Splashes must not pass between a moulded cover's rim and the flat steel plate above it, where screws hold a gap of 1.4 mm; three seals make up one rim, so 900 are needed a year. The rim is 3 mm wide, and from the cover's centre its outer edge runs, repeated at 120°, through (94, -89), (94, 30), (53.5, 30) and (53.5, 120), with corners of 5 mm. A soft cable grommet interrupts it at y 102 on each side at x 53.5, filling 28 mm of the edge; each seal covers the way from one grommet to the next, and must stay on the rim while the cover is lifted into place overhead.

The seal has to follow a stepped path and close under light force. Closed-cell foam, cut on a steel-rule die from self-adhesive sheet, does both and holds itself to the rim during overhead assembly.

At 2 mm thick it is squeezed by 0.6 in the 1.4 gap, or 30%. The band is 4 mm wide on a 3 mm rim and stands out 0.5 on each side, so a small error in sticking it on still leaves the rim covered.

Each piece is cut to the true outline with its corners, rather than bent from a straight strip that would buckle there. It ends 14 mm from a grommet's middle, where the grommet takes over the seal.

The part in FreeCAD (millimetres):

```python
"""Cover gasket. On the cover's rim, from one grommet to the next."""

import math
import FreeCAD as App
import Part
from FreeCAD import Vector

LIMBS = (0, 120, 240)
NOTCH_Y = 102
NOTCH_W = 22
GROMMET_SQUEEZE = 2.5
SEAL_W = 4
SEAL_T = 2
COVER_CORNERS = [(94, 30), (53.5, 30), (53.5, 120)]
COVER_FLAT_Y = -89
COVER_WALL = 3
COVER_ROUND = 5


def polar(r, angle):
    return r * math.cos(math.radians(angle)), r * math.sin(math.radians(angle))


def turn(point, angle):
    c, s = polar(1, angle)
    return point[0] * c - point[1] * s, point[0] * s + point[1] * c


def cover_outline(points, inset=0):
    """Edges along the points, with round corners, moved to the left by inset."""
    normals = []
    for a, b in zip(points, points[1:]):
        along = (b - a).normalize()
        normals.append(Vector(-along.y, along.x, 0))

    edges = []
    start = points[0] + normals[0] * inset
    for corner, n1, n2 in zip(points[1:-1], normals, normals[1:]):
        side = 1 if n1.cross(n2).z > 0 else -1
        center = corner + (n1 + n2) * (side * COVER_ROUND / (1 + n1.dot(n2)))
        reach = side * COVER_ROUND - inset
        arc_start = center - n1 * reach
        arc_middle = center - (n1 + n2).normalize() * reach
        arc_end = center - n2 * reach
        edges.append(Part.LineSegment(start, arc_start).toShape())
        edges.append(Part.Arc(arc_start, arc_middle, arc_end).toShape())
        start = arc_end
    end = points[-1] + normals[-1] * inset
    edges.append(Part.LineSegment(start, end).toShape())
    return edges


# from the notch of the last limb, counterclockwise to the notch of the first
gap = NOTCH_W + 2 * GROMMET_SQUEEZE + 1
wall_x = COVER_CORNERS[1][0]
path = [Vector(x, y, 0) for x, y in (
    turn((wall_x, NOTCH_Y + gap / 2), LIMBS[-1]),
    turn(COVER_CORNERS[2], LIMBS[-1]),
    (COVER_CORNERS[0][0], COVER_FLAT_Y),
    COVER_CORNERS[0],
    COVER_CORNERS[1],
    (wall_x, NOTCH_Y - gap / 2),
)]

outer = cover_outline(path, (COVER_WALL - SEAL_W) / 2)
inner = cover_outline(path, (COVER_WALL + SEAL_W) / 2)
first_end, last_end = [
    Part.LineSegment(outer[i].Vertexes[i].Point, inner[i].Vertexes[i].Point).toShape()
    for i in (0, -1)
]
band = Part.Face(Part.Wire(outer + [last_end] + inner[::-1] + [first_end]))
gasket = band.extrude(Vector(0, 0, SEAL_T))

result = gasket
Part.show(result)
```
